A 116 kg breaker slides into its cradle on two rails, and this block carries its left side. Datum: the front fixing hole, at the side plate's outer face; mm back, up and out.
- Fixing: two M6 threads, level and 142 apart, each in a collar 9 across and 2 high.
- Rail: its top is 21 up. The breaker's width limit is 20.5 out.
- Load 570 N, sliding on steel without upkeep.
- Two gears turn underneath, between 2 and 8 out: one of radius 64 about (69 back, 59 up), one of radius 84 about (69 back, 81 down).
- A steel nose, 11 across with a shank 8.1 x 4, sits at (35 back, 27 up) and meets the rail's catch.
- A drive pin sweeps past above, never lower than 59 up.
- Flame-retardant; 1,500 a year.

The block has to bridge two gears and slide on steel without grease. Glass-filled polyamide does both, and one moulding gives the bridge, the rib and the screw seats together.

The body is 164 x 44 mm and 13 mm thick. A tunnel crosses its back, 9 mm deep, so the gears pass with 1 mm to spare under a 4 mm skin. Its sides lean 3°, which lets the mould's halves shut on each other there.

A rib 12 mm high stands out to 20.5 mm and rides on the rail. About 98 x 6.7 mm of it bears, inside its rounded edge, so 570 N makes 0.9 MPa. The rib is cored by a 4 mm slot and the feet are hollow, to keep thick sections from sinking.

The screw seats are 9.6 mm out, so a 3.3 mm button head stays below the 13 mm face. Recesses behind fit over the collars, which locate the block. The nose's shank presses into an 8 mm hole in front of the rib.

The part in FreeCAD (millimetres):

```python
"""Left guide block. x runs back and y up, with the front fixing hole at (51, 133).
It is drawn standing out along +z and then mirrored, so the finished block stands out along -z."""

import math
import FreeCAD as App
import Part
from FreeCAD import Vector

HANDS = (1, -1)  # toward the rear, toward the front
DRAFT, BLEND, ROOT = 0.6, 0.8, 1.2  # of a moulding: its draft, and the rounds on its edges and in the corners of its thin walls
SHUT_OFF = 3  # the lean of an edge along which a mould's halves shut on each other
PITCH = 126
HALF = 3.5 * PITCH
SHEET = 3
SIDE_X = HALF + SHEET
MODULE = 4
SECTOR_TEETH = 40
GEAR_TEETH = 30
CROSS_SHAFT = (120, 52)
GEAR = (CROSS_SHAFT[0], CROSS_SHAFT[1] + MODULE * (SECTOR_TEETH + GEAR_TEETH) / 2)
GUIDE_Y, GUIDE_Z, GUIDE_SKIN, GUIDE_T, GUIDE_OUT = (40, 204), (124, 168), 9, 13, 929 / 2 - SIDE_X
GUIDE_SCREWS, GUIDE_SEAT, GUIDE_STOP = [(51, 133), (193, 133)], 9.6, (86, 160)


def outline(corners, z, inset=0):
    """A polygon at height z, its sides moved inward by inset; a corner's third figure is its radius."""
    area = sum(a[0] * b[1] - b[0] * a[1] for a, b in zip(corners, corners[1:] + corners[:1]))
    if area < 0:
        corners = corners[::-1]
    points = [Vector(c[0], c[1], z) for c in corners]
    count = len(points)
    bends = []
    for i, corner in enumerate(corners):
        before = (points[i] - points[i - 1]).normalize()
        after = (points[(i + 1) % count] - points[i]).normalize()
        inward = Vector(-before.y - after.y, before.x + after.x, 0) * (1 / (1 + before.dot(after)))
        tip = points[i] + inward * inset
        if len(corner) < 3 or not corner[2]:
            bends.append([tip])
            continue
        turn = 1 if before.cross(after).z > 0 else -1
        radius = corner[2] - turn * inset
        reach = radius * math.tan(before.getAngle(after) / 2)
        centre = tip + inward * (turn * radius)
        middle = centre + (tip - centre).normalize() * radius
        bends.append([tip - before * reach, middle, tip + after * reach])
    edges = []
    for i, bend in enumerate(bends):
        if len(bend) == 3:
            edges.append(Part.Arc(*bend).toShape())
        edges.append(Part.LineSegment(bend[-1], bends[(i + 1) % count][0]).toShape())
    return Part.Wire(edges)


def rect(u0, u1, v0, v1, radius=0):
    return [(u0, v0, radius), (u1, v0, radius), (u1, v1, radius), (u0, v1, radius)]


def discs(diameter, start, end, *centres):
    """Round prisms, narrowing toward their end."""
    height = abs(end - start)
    along = Vector(0, 0, 1 if end > start else -1)
    small = diameter / 2 - height * math.tan(math.radians(DRAFT))
    return [Part.makeCone(diameter / 2, small, height, Vector(x, y, start), along) for x, y in centres]


def prism(corners, start, end, draft=DRAFT):
    """The outline drawn out along z, narrowing toward its end."""
    inset = abs(end - start) * math.tan(math.radians(draft))
    return Part.makeLoft([outline(corners, start), outline(corners, end, inset)], True, True)


def edges_at(shape, level):
    """The edges that lie in one plane across the axis."""
    return [e for e in shape.Edges if abs(e.BoundBox.ZMin - level) < 1e-3 and abs(e.BoundBox.ZMax - level) < 1e-3]


def hollow(corners, start, end, radius=ROOT, draft=DRAFT):
    """The room that a mould's core leaves: drafted, and rounded about its floor."""
    room = prism(corners, start, end, draft)
    return room.makeFillet(radius, edges_at(room, end))


def guide_outline():
    (front, rear), (low, high) = GUIDE_Y, GUIDE_Z
    return [(front, low, 5), (rear, low, 16), (rear, high, 5), (front, high, 5)]


def gear_tunnel():
    """Under a guide block; its sides lean for the mould to shut on."""
    low, high = GUIDE_Z
    half = [(43.5, low - 6), (62, 150), (62, high + 5)]
    return hollow([(GEAR[0] + s * u, z, 2) for s in HANDS for u, z in half[::s]], 0, GUIDE_SKIN, radius=1, draft=SHUT_OFF)


def guide_block():
    """Bridges the gears; its rib rides on the cradle's rail. The side plate's outer face is z = 0."""
    (front, rear), (low, high) = GUIDE_Y, GUIDE_Z
    block = prism(guide_outline(), 0, GUIDE_T)
    block = block.makeFillet(BLEND, edges_at(block, GUIDE_T))
    rib = prism([(GUIDE_STOP[0] + 6, 154), (190, 154, 2), (199, 157, 2), (199, 163, 2), (190, 166, 2), (GUIDE_STOP[0] + 6, 166)], GUIDE_T, GUIDE_OUT)
    rib = rib.makeFillet(BLEND, edges_at(rib, GUIDE_OUT))
    block = block.fuse(rib).removeSplitter()

    block = block.cut(gear_tunnel())
    front_foot = [(69.5, 127), (58.5, 127), (58.5, 137), (55, 141), (front + 3.5, 141), (front + 3.5, high - 3.5), (54.5, high - 3.5), (54.5, 150)]
    rear_foot = [(171.5, 127), (185.3, 127), (185.3, 137), (189, 141), (rear - 3.5, 141), (rear - 3.5, high - 3.5), (185.5, high - 3.5), (185.5, 149)]
    for foot in (front_foot, rear_foot):
        block = block.cut(hollow([(*corner, 1.5) for corner in foot], 0, GUIDE_SKIN))
    block = block.cut(hollow(rect(42.2, 44.4, 126.5, 139, 1), 0, GUIDE_SKIN - 2, radius=BLEND))
    for room in discs(3, 0, GUIDE_SKIN - 2, (200, 138)):
        block = block.cut(room.makeFillet(BLEND, edges_at(room, GUIDE_SKIN - 2)))
    block = block.cut(hollow(rect(GUIDE_STOP[0] + 10, 195, 158, 162, 1.5), 0, GUIDE_OUT - 4))
    block = block.cut(prism(rect(137, 165, high - 1.5, high + 1), GUIDE_T, GUIDE_SKIN))

    holes = discs(6.7, GUIDE_T, 0, *GUIDE_SCREWS) + discs(6, GUIDE_T, 0, (90, 133), (103, 129), (130, 136))
    holes += discs(12.5, GUIDE_T, GUIDE_SEAT, *GUIDE_SCREWS)
    holes += discs(6 + SHEET + 0.4, 0, GUIDE_SKIN - 3, *GUIDE_SCREWS)
    holes.append(Part.makeCylinder(4, GUIDE_T - GUIDE_SKIN, Vector(*GUIDE_STOP, GUIDE_SKIN)))
    for hole in holes:
        block = block.cut(hole)
    return block.removeSplitter()


piece = guide_block()

result = piece.mirror(Vector(0, 0, 0), Vector(0, 0, 1))
Part.show(result)
```
